Depths count from the outer face of the sleeve that holds the part.
- Delivers fuel into a carburettor's throat and sets the mid-range mixture, by moving in or out with a screwdriver from outside.
- Sleeve: 6 mm bore to 9.2 mm depth, then M4 x 0.5 to 13.4 mm. Fuel enters through a 1.2 mm side hole at 5 mm.
- The throat, 8 mm across, begins at 15 mm.
- The closed throttle slide begins at 15.7 mm and has an M4 x 0.5 threaded hole on the same axis. Its needle is 1.25 mm thick at 13.7 mm and 1.6 mm at 20.7 mm, and can be screwed in or out in that thread.
- At idle about 0.08 mm² must stay open round the needle.
- No air or fuel may leak past, and the setting must hold under vibration.
- Methanol fuel. 4,000 a year.

Brass turns cleanly to fine bores and threads, and a nickel finish protects it from the fuel. The jet is one turned piece, 17.8 mm long, with a screwdriver slot in its outer end.

Its tip reaches 18 mm deep, 3 mm into the throat. There the needle is 1.465 mm thick, so a 1.5 mm bore leaves 0.08 mm². The tip is 2.5 mm outside, thin enough to enter the slide's threaded hole at idle.

Fuel arrives at a 4 mm waist and enters the bore through a 1.2 mm cross hole, whichever way the jet is turned. The waist is 2.3 mm long, so it still meets the sleeve's hole when the jet is screwed 0.8 mm inward to its stop.

Screwing the jet inward also narrows the gap at idle, and 0.7 mm shuts it, as the needle is 1.5 mm thick at 18.7 mm. So open the throttle before turning the jet inward, and back the needle out in the slide by the same distance before the throttle closes again.

An O-ring groove on each side of the waist keeps fuel in and air out. The rings, squeezed 20 %, also hold the setting by friction. A relief ends the M4 x 0.5 thread.

CAD program (CadQuery, mm):

```python
"""Jet."""

import cadquery as cq

JET = [(5.94, 0.2), (5.94, 1.7), (4.4, 1.7), (4.4, 3), (5.94, 3), (5.94, 3.6), (4, 3.6), (4, 5.9), (5.94, 5.9), (5.94, 6.5), (4.4, 6.5),
       (4.4, 7.8), (5.94, 7.8), (5.94, 8.4), (3.3, 8.4), (3.3, 9.3), (4, 9.3), (4, 13), (3.4, 13.3), (2.5, 13.3), (2.5, 18)]
JET_BORE, JET_HOLE_Z, FUEL_HOLE = 1.5, 4.6, 1.2
SLOT = (1.2, 0.9)  # screwdriver slots


def turned(rows):
    """All that lies between the rows and the Z axis."""
    points = [(0, rows[0][1])] + [(d / 2, z) for d, z in rows] + [(0, rows[-1][1])]
    return cq.Workplane("XZ").polyline(points).close().revolve(360, (0, 0, 0), (0, 1, 0))


def drilled(d, top, floor):
    """A drilled hole along Z, with its 118 degree point beyond the floor."""
    point = 0.3 * d if floor > top else -0.3 * d
    return turned([(d, top), (d, floor), (0.01, floor + point)])


def slotted(rows, end):
    """A turned screw with a driver slot in its first (0) or last (-1) face."""
    slot = cq.Workplane("XY", origin=(0, 0, rows[end][1])).box(10, SLOT[0], 2 * SLOT[1])
    return turned(rows).cut(slot)


fuel_hole = cq.Workplane("YZ", origin=(0, 0, JET_HOLE_Z)).circle(FUEL_HOLE / 2).extrude(4, both=True)

jet = (
    slotted(JET, 0)
    .cut(drilled(JET_BORE, JET[-1][1], JET_HOLE_Z - 0.7))
    .cut(fuel_hole)
)

result = jet
```
